A patient's forearm, up to 100 mm wide near the elbow and narrower at the wrist, lies in this support while a machine guides it. Distances run forward from a swivel axis, heights from the top of the aluminium plate that carries it. The plate is 64 wide at the elbow, tapers to 56 at the hand and runs from -128 to 132, with M4 threads at x = ±13, y = -99 and 49. Its own four screws, heads 9 across, lie at x = ±14.5, y = ±14.5 and must stay within reach. A 22 mm grip post rises at y = 101. A 50 mm strap has to hold the forearm, and a 5 mm pad lines the inside. Someone may lean on either end with 150 N. It is wiped with disinfectant; 300 a year.

The shape curves both ways and narrows toward the hand, so it is moulded. Glass-filled nylon keeps a 3 mm shell stiff, while the plate beneath takes the leaning load. The shell runs from -128 to 144, only 12 past the plate's front end.

Its sides lean out 20°, so an arm settles in from above. They rise to ears 68 high beside the forearm, about 133 across at mid-length, which leaves room for a 100 mm forearm inside the pad. At the hand they drop to 11, clear of the fingers. Each ear has a slot of 56 x 8 for the strap.

Four countersunk M4 screws hold the floor to the plate. Holes of 9.5 over the plate's own screws let the whole support come off in one go, and a 22.4 hole passes the grip post. The tool opens along the outer edge, with two slides for the slots.

The part in FreeCAD (millimetres):

```python
"""Cradle. Here y = 0 lies 34 in front of the swivel axis, and z = 0 on top of the plate."""

import math
import FreeCAD as App
import Part
from FreeCAD import Vector

CRADLE_NEAR = -162
CRADLE_NOSE = 110
NOSE_T = 11
CRADLE_T = 3
TROUGH_NEAR, TROUGH_FAR, TROUGH_LEAN = (52, 32), (28, 11), 20  # half width at the floor and radius of the bilge; the ears lean out
KNEE_H, EAR_H, EAR_Y0, EAR_Y1 = 32, 68, -104, -8
STRAP_Y, STRAP_H, STRAP_L, STRAP_W = -54, 46, 56, 8  # slots for a 50 mm strap
GRIP_Y = 67
SWIVEL_Y = -34
HUB_BOLTS = 41
CRADLE_BOLTS = [(x, y) for x in (-13, 13) for y in (-133, 15)]
CORE_D = 22


def sin(angle):
    return math.sin(math.radians(angle))


def cos(angle):
    return math.cos(math.radians(angle))


def tan(angle):
    return math.tan(math.radians(angle))


def polar(radius, angle):
    return radius * cos(angle), radius * sin(angle)


def circle_of(diameter, count=4, start=45):
    return [polar(diameter / 2, start + k * 360 / count) for k in range(count)]


def rounded_outline(points):
    """A closed wire through points (x, y) or (x, y, corner radius)."""
    corners = [Vector(p[0], p[1], 0) for p in points]
    count = len(points)
    starts, arcs, ends = [], [], []
    for k, p in enumerate(points):
        corner = corners[k]
        start, arc, end = corner, None, corner
        if len(p) > 2 and p[2]:
            back = (corners[k - 1] - corner).normalize()
            ahead = (corners[(k + 1) % count] - corner).normalize()
            half = math.degrees(back.getAngle(ahead)) / 2
            start = corner + back * (p[2] / tan(half))
            end = corner + ahead * (p[2] / tan(half))
            middle = corner + (back + ahead).normalize() * (p[2] / sin(half) - p[2])
            arc = Part.Arc(start, middle, end).toShape()
        starts.append(start)
        arcs.append(arc)
        ends.append(end)
    edges = []
    for k in range(count):
        if arcs[k]:
            edges.append(arcs[k])
        edges.append(Part.LineSegment(ends[k], starts[(k + 1) % count]).toShape())
    return Part.Wire(edges)


def both_sides(points):
    """The right half of an outline, with its mirror image."""
    return points + [(-p[0], *p[1:]) for p in points[::-1]]


def grown(points, amount):
    """The points of a convex, counterclockwise outline, moved out by an amount."""
    moved = []
    for k, p in enumerate(points):
        (x0, y0), (x1, y1), (x2, y2) = points[k - 1][:2], p[:2], points[(k + 1) % len(points)][:2]
        a = Vector(y1 - y0, x0 - x1, 0).normalize()
        b = Vector(y2 - y1, x1 - x2, 0).normalize()
        shift = (a + b) * (amount / (1 + a.dot(b)))
        moved.append((x1 + shift.x, y1 + shift.y, *[r + amount for r in p[2:]]))
    return moved


def trough(wall=0.0):
    """The cradle as a filled boat that stands higher than its ears; with wall, the room inside it."""
    top, ends = EAR_H + 10, ((CRADLE_NEAR - 20, TROUGH_NEAR), (CRADLE_NOSE + 2, TROUGH_FAR))
    plan = both_sides([(110, CRADLE_NEAR - 10 - wall), (110, EAR_Y1 + 10), (24, CRADLE_NOSE, 22)])
    sections = []
    for y, (half, r) in ends:
        x = half - wall * tan(45 - TROUGH_LEAN / 2)
        section = rounded_outline(both_sides([(x, wall, r - wall), (x + (top - wall) * tan(TROUGH_LEAN), top)]))
        section.Placement = App.Placement(Vector(0, y, 0), App.Rotation(Vector(1, 0, 0), 90))
        sections.append(section)
    boat = Part.makeLoft(sections, True, True)

    # the plan widens by 3 degrees on its way up
    height = top + 2
    low = rounded_outline(grown(plan, -wall))
    low.translate(Vector(0, 0, -1))
    high = rounded_outline(grown(plan, height * tan(3) - wall))
    high.translate(Vector(0, 0, height - 1))
    return boat.common(Part.makeLoft([low, high], True, True))


def across(outline, amount):
    """An outline drawn in y and z, extruded by an amount to both sides."""
    face = Part.Face(outline)
    face.Placement = App.Placement(Vector(-amount, 0, 0), App.Rotation(Vector(1, 1, 1), 120))
    return face.extrude(Vector(2 * amount, 0, 0))


def ears():
    """The cradle's outline from the side, drawn across it."""
    side = [(CRADLE_NEAR, -1), (CRADLE_NOSE + 5, -1), (CRADLE_NOSE + 5, NOSE_T), (EAR_Y1 + 17, NOSE_T, 22), (EAR_Y1 + 4, EAR_H, 28), (EAR_Y0 - 4, EAR_H, 22), (CRADLE_NEAR + 2, KNEE_H - 4, 25)]
    return across(rounded_outline(side), 100)


def strap_slots():
    y0, y1 = STRAP_Y - STRAP_L / 2, STRAP_Y + STRAP_L / 2
    z0, z1 = STRAP_H - STRAP_W / 2, STRAP_H + STRAP_W / 2
    return across(rounded_outline([(y0, z0, 2.5), (y1, z0, 2.5), (y1, z1, 2.5), (y0, z1, 2.5)]), 120)


def holes(points, d):
    """Holes right through."""
    return [Part.makeCylinder(d / 2, 400, Vector(x, y, -200)) for x, y in points]


def countersinks(points, d, z):
    """Clearance holes for ISO 10642 screws."""
    heads = [Part.makeCone(0, 1.12 * d, 1.12 * d, Vector(x, y, z - 1.12 * d)) for x, y in points]
    return holes(points, CLEARANCE[d]) + heads


CLEARANCE = {3: 3.4, 4: 4.5, 5: 5.5, 6: 6.6, 8: 9}
HUB_HOLES = [(x, y + SWIVEL_Y) for x, y in circle_of(HUB_BOLTS)]
COUNTERBORE = 9.5
CORE_HOLE = CORE_D + 0.4

cradle = trough().cut(trough(CRADLE_T))
cradle = cradle.common(ears())
cradle = cradle.cut(strap_slots())
for tool in holes([(0, GRIP_Y)], CORE_HOLE) + countersinks(CRADLE_BOLTS, 4, CRADLE_T):
    cradle = cradle.cut(tool)
for tool in holes(HUB_HOLES, COUNTERBORE):  # with the pad off, the whole arm support comes off through these
    cradle = cradle.cut(tool)

result = cradle
Part.show(result)
```
